This bearing carries the weight of a camera's turning half on its stationary deck.

Requirements, with radii from the turning axis and heights from the top of the deck's support wall:
- The support wall is a zinc ring, radius 23.9 to 25.5 mm. The bearing lies on it loose and must stay centred.
- The turntable's flat ABS underside runs 1.2 mm above the wall.
- Load: 185 g, whose centre of mass can lie 13 mm off the axis. The turntable must not rock.
- Drag below 0.015 N m; the motor has 0.031 at full speed.
- A pinion inside reaches out to radius 23.0 mm. A stop lug outside sweeps from radius 27.5 mm. Bosses outside the wall stand up to 1.0 mm below its top.
- Greased, indoors, -20 to 45 °C.
- 100,000 a year.

Between the pinion at 23.0 mm and the lug at 27.5 mm there is room for a ring from 23.7 to 26.9 mm, and I use most of it. The load's centre lies 13 mm out, well inside the ring, so the turntable rests on it without lifting.

Acetal slides easily on ABS and zinc and moulds to a flat 1.2 mm. With a friction of 0.2 the drag is 1.8 N x 0.2 x 25 mm = 0.009 N m.

To centre the ring without a fastener, its outer edge turns down into a skirt round the support wall, with 0.2 mm of radial play. The skirt is 0.8 mm deep, which keeps it 0.2 mm above the bosses. The gate sits on the outer rim, away from the running face.

The part in OpenSCAD (millimetres):

```openscad
// Thrust ring.

$fn = 192;

RUN = 0.2;
THRUST_R = [23.7, 26.9];
THRUST_T = 1.2;
THRUST_WALL = [23.9, 25.5];
THRUST_SKIRT = 0.8;

skirt_r = THRUST_WALL[1] + RUN;

rotate_extrude()
    polygon([
        [THRUST_R[0], 0],
        [skirt_r, 0],
        [skirt_r, -THRUST_SKIRT],
        [THRUST_R[1], -THRUST_SKIRT],
        [THRUST_R[1], THRUST_T],
        [THRUST_R[0], THRUST_T]
    ]);
```
